When our UAV's tank is overfilled, the surplus petrol has to leave under the belly without wetting the polycarbonate skin. This part is the outlet.

Take the keel's outer surface as the datum. A nylon sleeve, bonded in place, passes upright through the skin. Its bore is 4.2 mm, and it reaches from 12 mm above the datum to 6 mm below. From above comes a petrol hose of 3.2 mm bore and 5 mm outside, which must push on and stay on by its own grip. The tank's underside is 58 mm above the datum, and the hose has to bend within that room. The petrol must drip off at least 15 mm below the datum.

The pressure is about 0.1 bar. Stones and wet grass may touch the outlet. 30 a year.

A plain length of drawn stainless tube does all of this. It bears petrol and wet, and at 4 mm outside with a 3 mm bore it is stiff enough to stand free. It is sawn to length and tumbled, so that no burr cuts the hose.

The outside follows from both neighbours: 4 mm leaves 0.1 mm all round for glue in the sleeve, and stretches the 3.2 mm hose by a quarter, which holds at 0.1 bar without a clip.

The length is 46 mm. Of this, 22 mm hangs below the keel, so drops fall well clear of skin and sleeve. The other 24 mm stands above it: 12 mm in the sleeve and 12 mm free for the hose. That leaves 34 mm under the tank for the hose's bend.

CAD program (OpenSCAD, mm):

```openscad
// Overflow pipe. Z runs up from its lower end, which hangs 22 mm below the keel's outer surface.

$fn = 96;

overflow = [4, 3, 46];  // outside diameter, bore, length
eps = 0.01;

module make_tube(outside, bore, length) {
    difference() {
        cylinder(d = outside, h = length);
        translate([0, 0, -eps])
            cylinder(d = bore, h = length + 2 * eps);
    }
}

make_tube(overflow[0], overflow[1], overflow[2]);
```
